Carries the electrics in a closed side bay; 100 a year. It is wired on the bench, then slid in from the rear.

Depth from the cabinet's middle (rear positive) / height over the ground:
- Units, 8 kg in all, each on two M4 screws: 60, 170, 280, -140/729, 871; -140/409, 531; 200, 300/414, 486; 60/379, 481; 80, 320/214, 306; 230/216, 304; 140/206, 314; 390/224, 296; -150/242, 394; -170/125.5, 234.5.
- Circuit board on M3 posts: -200, -80/585, 655. M4 earth stud: 340/145.
- Floor at height 100, with M4 threads 20 mm out from the mounting plane, depths -310, -15, 380.
- Rear wall at depth 448, with 4.5 mm holes 20 mm out, heights 300, 800.
- Free behind the plane: 7 mm. In front: 93 mm. Front limit -400, top 1078.
- Metal cases must be earthed through it; units are changed from the front only.

One sheet of 3 mm aluminium 5052, 778 mm deep and 800 mm high, takes all the units. I leave it bare: paint would insulate each case from earth.

Two edges are folded out by 30 mm. The foot stands on the floor with three 4.5 mm holes, and the rear flange meets the rear wall with two clinch nuts, since its screws come from outside. Both folds stiffen the sheet under its 8 kg. The rear flange starts 9 mm above the floor, so that the two folds don't collide in the corner.

The back can't be reached once the plate is in. The fifteen units therefore screw into 30 M4 clinch nuts, which stand only 2 mm proud in the 7 mm behind. The board's four posts are screwed from behind on the bench, through 3.4 mm holes, and the earth stud has a 4.5 mm hole. The front edge stops at depth -330, which leaves room for hoses and leads from the front panel.

The model, in FreeCAD:

```python
"""Gear plate."""

import math
import FreeCAD as App
import Part
from FreeCAD import Vector

CLEAR = {3: 3.4, 4: 4.5, 5: 5.5, 6: 6.6}
CLINCH = {3: (4.2, 6.3, 1.5), 4: (5.4, 7.9, 2), 6: (8.7, 11, 4)}  # self-clinching nuts: hole, body, height
CAB_HALF = 448  # inside the skins
DECK = 100
LIP = 30
GEAR_T = 3
GEAR_FRONT = -330
GEAR_TOP = 900
GEAR_SEAM = 20
GEAR_FOOT_Y, GEAR_REAR_Z = (-310, -15, 380), (300, 800)
# Cases: y, z, w, h, d
AMPLIFIERS = [(y, 800, 75, 130, 40) for y in (60, 170, 280)]
CASES = {
    "Motion controller": (-140, 800, 180, 130, 36),
    "Ultrasonic generator": (-140, 470, 200, 110, 60),
    "Valve block": (200, 450, 70, 60, 44),
    "Circuit breaker": (320, 260, 36, 80, 64),
    "Contactor": (230, 260, 45, 76, 64),
    "Safety relay": (140, 260, 24, 96, 64),
    "Earth bar": (390, 260, 24, 60, 30),
    "Shunt regulator": (60, 430, 60, 90, 36),
    "Exhaust switch": (300, 450, 60, 60, 40),
    "Motor breaker": (80, 260, 36, 80, 64),
}
SUPPLY_48, SUPPLY_24 = (-150, 318, 290, 140, 41), (-170, 180, 159, 97, 30)
BOARD = (-140, 620, 130, 80, 1.6)
BOARD_HOLES = (60, 35)
EAR, EARTH_STUD = 6, (340, 145)
X = Vector(1, 0, 0)
Y = Vector(0, 1, 0)
Z = Vector(0, 0, 1)


def corners(a, b):
    return [(-a, -b), (a, -b), (a, b), (-a, b)]


def folded(corner, web, length, t, span):
    """A sheet with a lip along X, bent at an inside radius of one thickness."""
    middle = corner + (X + web) * (2 * t)
    diagonal = (X + web) * (1 / math.sqrt(2))
    web_end = corner + web * length
    lip_end = corner + X * LIP
    outer = Part.Arc(middle - X * (2 * t), middle - diagonal * (2 * t), middle - web * (2 * t))
    inner = Part.Arc(middle - web * t, middle - diagonal * t, middle - X * t)
    section = Part.Wire([
        Part.LineSegment(web_end, middle - X * (2 * t)).toShape(),
        outer.toShape(),
        Part.LineSegment(middle - web * (2 * t), lip_end).toShape(),
        Part.LineSegment(lip_end, lip_end + web * t).toShape(),
        Part.LineSegment(lip_end + web * t, middle - web * t).toShape(),
        inner.toShape(),
        Part.LineSegment(middle - X * t, web_end + X * t).toShape(),
        Part.LineSegment(web_end + X * t, web_end).toShape(),
    ])
    return Part.Face(section).extrude(span)


def rod(d, points, way, length):
    return [Part.makeCylinder(d / 2, length, p, way) for p in points]


def on_x(x, points):
    return [Vector(x, *p) for p in points]


def round_(middle, points):
    return [(middle[0] + p[0], middle[1] + p[1]) for p in points]


def ears(case):
    y, z, w, h, d = case
    return [(y, z - h / 2 - EAR), (y, z + h / 2 + EAR)]


BAY_UNITS = [*AMPLIFIERS, *CASES.values(), SUPPLY_48, SUPPLY_24]

t = GEAR_T
foot = folded(Vector(0, GEAR_FRONT, DECK), Z, GEAR_TOP - DECK, t, Y * (CAB_HALF - 2 * t - GEAR_FRONT))
rear = folded(Vector(0, CAB_HALF, DECK + 3 * t), Y * -1, CAB_HALF, t, Z * (GEAR_TOP - DECK - 3 * t))
plate = foot.fuse(rear).removeSplitter()

holes = rod(CLEAR[4], [Vector(GEAR_SEAM, y, DECK) for y in GEAR_FOOT_Y], Z, t)
holes += rod(CLINCH[4][0], [Vector(GEAR_SEAM, CAB_HALF - t, z) for z in GEAR_REAR_Z], Y, t)
holes += rod(CLINCH[4][0], on_x(0, [p for c in BAY_UNITS for p in ears(c)]), X, t)
holes += rod(CLEAR[4], on_x(0, [EARTH_STUD]), X, t)
holes += rod(CLEAR[3], on_x(0, round_(BOARD, corners(*BOARD_HOLES))), X, t)

result = plate.cut(holes)
Part.show(result)
```
